We need the housing of an air-driven wire nipper, 2,000 a year. Datum: the shoulder where a collar (25 mm outside, 13 mm bore, 6 mm thick) seats from the front.

- Ahead: two jaws, 3.455 mm thick, turn on 2 x 8 mm m6 dowels 25.7 mm from the datum, 3 mm either side of the axis. Their tails end 4.6 mm from it. A 0.6 mm wire ring crosses the dowels' ends.
- At the datum, on a 19 mm circle: two M3 screws reach 4.5 mm in, at 45° to the jaws' plane; two 2.5 mm spring pins reach 5 mm in, at 135°.
- Behind: a 19.95 mm piston, front face at 18.2 mm, strokes 5.2 mm forward, later up to 7.5 mm. Its rod is 6.95 mm, flattened in front to a wedge 3.3 mm thick, which runs in the jaws' slot and drives their tails apart. A 14 mm spring seats at 1.8 mm. An M22 x 0.75 cap seats at 28 mm.

Loads: 5.9 bar, 610 N per dowel, a 100 N knock on the front end.

Bore, slot and dowel holes must be true to one axis, so barrel and nose are one piece, turned from heat-treated 42CrMo4. Nothing is hardened afterwards, so nothing warps. 5 µm of nickel protects it.

The nose is 12.95 mm, to centre the collar. Its 3.5 mm slot, held to ±0.012 mm, runs to 4 mm from the datum and clears the tails. The 100 N knock, taken by one cheek alone, gives about 115 MPa there.

Each dowel hole is 2 mm down to a step 4 mm below the axis, then 1.6 mm, so that the dowel seats and a punch can drive it out. A groove through both holes takes the ring.

The 20 mm bore stops 10.5 mm behind the datum. The screw holes, 6 mm deep at 9.5 mm radius, would otherwise break into it. Ahead of it a 14.6 mm pocket seats the spring, and a 7 mm reamed hole guides the rod.

CAD program (FreeCAD, mm):

```python
"""Body."""

import math

import FreeCAD as App
import Part
from FreeCAD import Vector

BARREL_D, BARREL_L = 25, 28
NOSE_D, NOSE_L, NOSE_CHAMFER = 13, 28, 0.4
SLOT_W = 3.5
SLOT_END = -4  # under the collar
PIVOT_SETBACK, PIVOT_Y = 2.3, 3
PIVOT_X = PIVOT_SETBACK - NOSE_L
PIN_D = 2
PIN_L = 8
PIN_ENTRY_D, PIN_ENTRY_Z = 2.2, 4.3  # leads the pin into the upper cheek
PUNCH_D = 1.6  # the pin seats on the step to this hole, and is driven out through it
RING_GROOVE_W = 0.8
RING_GROOVE_D = 11.6
BORE_D, BORE_FLOOR = 20, 10.5  # the jaws close 2.5 before the piston reaches this floor, the reserve for regrinding
POCKET_D, POCKET_FLOOR = 14.6, 1.8  # seat of the return spring
GUIDE_D, GUIDE_DRILL, REAM_SHORT = 7, 6.8, 0.5  # reamed guide of the piston rod
GUIDE_END = SLOT_END - 0.1
CAP_THREAD = 22
CAP_THREAD_L = 3
MOUTH_D, MOUTH_L = 22.2, 1.6  # the cap's seal bears here
RELIEF_L, LEAD_IN_L, LEAD_IN_D = 1.2, 0.6, 20.7  # thread relief, and the piston seal's lead-in
EDGE = 0.3
SEAM = 0.2
RUNNING = 0.05  # taken off the shaft
MOUNT_PCD = 19
MOUNT_ANGLE = 45
DOWEL_ANGLE = MOUNT_ANGLE + 90
MOUNT_THREAD, MOUNT_PITCH, TAPPED_L, DRILLED_L = 3, 0.5, 5, 6  # in the barrel
DOWEL_D = 2.5
DOWEL_DEPTH = 5
SPOT_D, SPOT_ANGLE, DRILL_POINT = 3.3, 118, 140  # mouths and ends of the barrel's four holes


def sin(angle):
    return math.sin(math.radians(angle))


def cos(angle):
    return math.cos(math.radians(angle))


def tan(angle):
    return math.tan(math.radians(angle))


PIN_SEAT_Z = -PIN_L / 2
MOUNT_PLACES, DOWEL_PLACES = ([(side * MOUNT_PCD / 2 * cos(angle), side * MOUNT_PCD / 2 * sin(angle)) for side in (1, -1)] for angle in (MOUNT_ANGLE, DOWEL_ANGLE))  # y, z
PIN_PLACES = [(PIVOT_X, PIVOT_Y), (PIVOT_X, -PIVOT_Y)]
X, Y, Z = Vector(1, 0, 0), Vector(0, 1, 0), Vector(0, 0, 1)


def half_section(*corners):
    """Half the section of a turned piece, from its corners as (x, diameter)."""
    points = [Vector(x, d / 2, 0) for x, d in corners]
    return Part.Face(Part.makePolygon(points + points[:1]))


def rim(piece, x, d):
    """The round edge of that diameter at x."""
    return [e for e in piece.Edges if isinstance(e.Curve, Part.Circle)
            and abs(e.Curve.Center.x - x) < 1e-3 and abs(2 * e.Curve.Radius - d) < 1e-3]


def drill_shape(d, length, point, place, direction):
    """A drill that stands at place with its full diameter along direction, its point behind."""
    shank = Part.makeCylinder(d / 2, length, place, direction)
    return shank.fuse(Part.makeCone(d / 2, 0, d / 2 / tan(point / 2), place, direction * -1))


thread_x = BARREL_L - MOUTH_L
relief_x = thread_x - CAP_THREAD_L
lead_x = relief_x - RELIEF_L

# The nose centres the collar
body = half_section((-NOSE_L, 0), (-NOSE_L, NOSE_D - RUNNING), (0, NOSE_D - RUNNING), (0, BARREL_D), (BARREL_L, BARREL_D), (BARREL_L, 0)).revolve(Vector(), X, 360)
# Rod guide, spring pocket, cylinder bore, relief, thread and mouth
body = body.cut(half_section((GUIDE_END - REAM_SHORT, 0), (GUIDE_END - REAM_SHORT, GUIDE_DRILL), (GUIDE_END, GUIDE_DRILL), (GUIDE_END, GUIDE_D),
                             (POCKET_FLOOR, GUIDE_D), (POCKET_FLOOR, POCKET_D), (BORE_FLOOR, POCKET_D), (BORE_FLOOR, BORE_D),
                             (lead_x - LEAD_IN_L, BORE_D), (lead_x, LEAD_IN_D), (lead_x, MOUTH_D), (relief_x, MOUTH_D), (relief_x, CAP_THREAD),
                             (thread_x, CAP_THREAD), (thread_x, MOUTH_D), (BARREL_L, MOUTH_D), (BARREL_L, 0)).revolve(Vector(), X, 360))
body = body.makeChamfer(NOSE_CHAMFER, rim(body, -NOSE_L, NOSE_D - RUNNING))
body = body.makeChamfer(SEAM, rim(body, 0, BARREL_D) + rim(body, BARREL_L, BARREL_D))
body = body.makeChamfer(EDGE, rim(body, BARREL_L, MOUTH_D) + rim(body, POCKET_FLOOR, GUIDE_D) + rim(body, BORE_FLOOR, POCKET_D))

groove_start = Vector(PIVOT_X - RING_GROOVE_W / 2, 0, 0)
ring = Part.makeCylinder(NOSE_D, RING_GROOVE_W, groove_start, X)
body = body.cut(ring.cut(Part.makeCylinder(RING_GROOVE_D / 2, RING_GROOVE_W, groove_start, X)))
body = body.cut(Part.makeBox(NOSE_L, BARREL_D, SLOT_W, Vector(SLOT_END - NOSE_L, -BARREL_D / 2, -SLOT_W / 2)))

# The jaws' lead-in to the slot
r = SLOT_W / 2 + EDGE
lead_in = Part.makePolygon([Vector(-NOSE_L + x, -NOSE_D, z) for x, z in ((r, 0), (0, r), (-r, 0), (0, -r), (r, 0))])
body = body.cut(Part.Face(lead_in).extrude(Y * (2 * NOSE_D)))

# Pin holes: entry, reamed seat and the hole for a punch
for x, y in PIN_PLACES:
    body = body.cut(Part.makeCylinder(PUNCH_D / 2, NOSE_D, Vector(x, y, -NOSE_D / 2)))
    body = body.cut(Part.makeCylinder(PIN_D / 2, NOSE_D, Vector(x, y, PIN_SEAT_Z)))
    body = body.cut(drill_shape(PIN_ENTRY_D, NOSE_D, SPOT_ANGLE, Vector(x, y, PIN_ENTRY_Z), Z))

# Mounting threads and the holes of the collar's pins
for places, d, depth in ((MOUNT_PLACES, MOUNT_THREAD - MOUNT_PITCH, DRILLED_L), (DOWEL_PLACES, DOWEL_D, DOWEL_DEPTH)):
    for y, z in places:
        body = body.cut(drill_shape(SPOT_D, 1, SPOT_ANGLE, Vector(0, y, z), X * -1))
        body = body.cut(drill_shape(d, depth, DRILL_POINT, Vector(depth, y, z), X * -1))
for y, z in MOUNT_PLACES:
    body = body.cut(Part.makeCylinder(MOUNT_THREAD / 2, TAPPED_L, Vector(0, y, z), X))

result = body.removeSplitter()
Part.show(result)
```
